- Finishes an upright edge of a large sheet-steel panel on the front of a machine, so that nobody is cut or scratched when brushing past.
- The panel is 1.5 thick, painted, and 732 high at this edge. Its back lies against posts.
- The nearest screw heads are centred 22 in from the edge and are 7.6 across.
- At both corners it meets a matching strip on the panel's horizontal edge, at a right angle.
- No load apart from knocks and cleaning.
- Shop air with some oil mist.
- Two to a machine, so 40 a year.

A soft edge can be small. The section is an L: a face 10 wide and 1.5 thick lies on the front of the panel, and a lip 1.5 square covers the cut edge. Nothing goes behind the sheet, which has to lie flat on its posts.

Rubber is soft enough to take knocks and follows slight waves in the edge. The strip is of chloroprene rubber (CR), because of the shop's oil mist. Mineral oil swells and softens the common EPDM, which could then distort and lift off its glue; chloroprene stands oil mist far better. The designer of the horizontal strips is asked to use chloroprene too, in the same section, so that the corners stay closed. The strip is cut from a length of profile and glued on; the 8.5 that lies on the panel is the gluing face. It also stays well clear of the screw heads, which begin about 18 from the edge.

Both ends are mitred at 45 degrees, with the mitre passing through the panel's corner. The strip is therefore 735 long outside and 715 inside, and it closes against the horizontal strips without a gap or a loose end.

CAD program (build123d, mm):

```python
"""Short trim, of chloroprene rubber (CR) to stand oil mist, drawn lying along x. The origin is halfway along the panel's edge, at the back of the sheet; y points outward from the edge and z to the panel's front."""

from build123d import *

SHEET_T = 1.5
FASCIA_Z0 = 1617
FASCIA_Z1 = 2349
TRIM_W = 10


def rect(x0, x1, y0, y1, r=0, mode=Mode.ADD):
    with Locations(((x0 + x1) / 2, (y0 + y1) / 2)):
        if r:
            RectangleRounded(abs(x1 - x0), abs(y1 - y0), r, mode=mode)
        else:
            Rectangle(abs(x1 - x0), abs(y1 - y0), mode=mode)


def trim_section():
    with BuildSketch() as section:
        rect(-TRIM_W + SHEET_T, SHEET_T, SHEET_T, 2 * SHEET_T)
        rect(0, SHEET_T, 0, SHEET_T)
    return section.sketch


length = FASCIA_Z1 - FASCIA_Z0

with BuildPart() as piece:
    extrude(Plane.YZ * trim_section(), length / 2 + SHEET_T, both=True)
    for side in (-1, 1):
        split(bisect_by=Plane((side * length / 2, 0, 0), z_dir=(-side, 1, 0)))

result = piece.part
```
